This is the top skin of a robot's turning deck, on which storage racks stand. Datum is the turning axis.

Twelve steel ribs, 20 mm wide and 30 degrees apart, support it from below, the first 15 degrees from the long axis. The four nearest the cross axis are shifted 9 mm sideways, away from that axis, to clear the screws at (±462, ±112). An upright rim surrounds it. The rim's inner line has 597 mm end arcs through 46 degrees each side, 4 mm straight, 47 mm corner radii, an 18 degree slant, and 547 mm arcs into flanks at ±478. Ribs and rim are welded to it.

Four pads of 250 × 200 mm at (±290, ±290) each carry 3 kN. A camera looks up through a 170 mm pane in the middle, glued to a hub with a 150 mm hole that is welded under the skin.

Keys and screws must pass from above: M8 cap screws, twelve on a 544 mm circle; M6 ones at (±462, ±112) and (±270, ±500). Six fixture pillars pass on a 480 mm circle. Each circle has its first hole on the cross axis. Stock plugs for 16 mm holes fit sheet of 0.8 to 3.2 mm. 500 a year.

The ribs carry the rack; the skin only bridges the gaps between them. Under the pads, 410 mm from the axis, a gap is about 192 mm wide. A pad's pressure is 3 kN over 250 × 200 mm, or 0.06 MPa. A 3 mm strip clamped at both ribs then sees about 120 MPa, which S355 takes easily. Three millimetres is also within the plugs' range.

The blank is laser-cut in one go, outline and holes together, to the rim's inner line. It stays flat, with no bends.

All 26 access holes are 16 mm. The largest screw head to pass is that of an M8 cap screw, 13 mm across, so one size of hole and plug does for every screw and for the fixture's pillars. The opening in the middle is 172 mm, which leaves 1 mm round the camera's pane for uneven glue and weld pull.

The model, in CadQuery:

```python
"""Deck plate."""

import math
import cadquery as cq


def sin(angle):
    return math.sin(math.radians(angle))


def cos(angle):
    return math.cos(math.radians(angle))


def polar(radius, angle, centre=(0, 0)):
    return centre[0] + radius * cos(angle), centre[1] + radius * sin(angle)


def circle_of(diameter, count, start=0, centre=(0, 0)):
    return [polar(diameter / 2, start + 360 * k / count, centre) for k in range(count)]


WELLS = [(-462, -112), (462, -112), (-270, -500), (270, -500)]   # four of the eight M6 screws
DECK_X = 481
DECK_R = 600
DECK_PLAN = [(DECK_R, 46, 4), (50, 72, None), (550, 90, 0)]
DECK_RIM_T = 3
DECK_SKIN_T = 3
KEY_HOLE = 16                                                    # for a 16 mm hole plug
DECK_WINDOW = 170
SEAT_CLAMPS = circle_of(480, 6)                                  # where the fixture's pillars pass
POSTS = [*WELLS, *((-x, -y) for x, y in WELLS)]
OUTER_BOLTS = circle_of(544, 12)


def plan_runs(plan, half_width):
    """An outline's right half as (radius, centre, heading, heading reached); the open run is worked out."""
    def walk(free):
        point, heading, runs = (0, -plan[0][0]), 0, []
        for radius, reached, straight in plan:
            straight = free if straight is None else straight
            centre = polar(radius, heading + 90, point)
            runs.append((radius, centre, heading, reached))
            point, heading = polar(straight, reached, polar(radius, reached - 90, centre)), reached
        return runs, point
    slant = next(reached for _, reached, straight in plan if straight is None)
    return walk((half_width - walk(0)[1][0]) / cos(slant))[0]


def plan_whole(plan, half_width, inset=0):
    """The closed outline of both ends, moved inward by inset: arcs joined by straight lines."""
    (_, _, _, nose_end), *corners = plan_runs(plan, half_width)
    nose = [polar(plan[0][0] - inset, a - 90) for a in (-nose_end, 0, nose_end)]
    front = [
        [polar(radius - inset, a - 90, centre) for a in (heading, (heading + reached) / 2, reached)]
        for radius, centre, heading, reached in corners
    ]
    back = [[(x, -y) for x, y in reversed(arc)] for arc in reversed(front)]
    half = [nose, *front, *back]
    arcs = half + [[(-x, -y) for x, y in arc] for arc in half]

    outline = cq.Workplane("XY").moveTo(*arcs[-1][2])
    for start, middle, end in arcs:
        outline = outline.lineTo(*start).threePointArc(middle, end)
    return outline.close()


KEY_HOLES = [*OUTER_BOLTS, *POSTS, *SEAT_CLAMPS]                  # over the M8 and M6 screws, and for the fixture's pillars

result = (
    plan_whole(DECK_PLAN, DECK_X, DECK_RIM_T)
    .extrude(DECK_SKIN_T)
    .pushPoints([(0, 0)])
    .circle((DECK_WINDOW + 2) / 2)
    .cutThruAll()
    .pushPoints(KEY_HOLES)
    .circle(KEY_HOLE / 2)
    .cutThruAll()
)
```
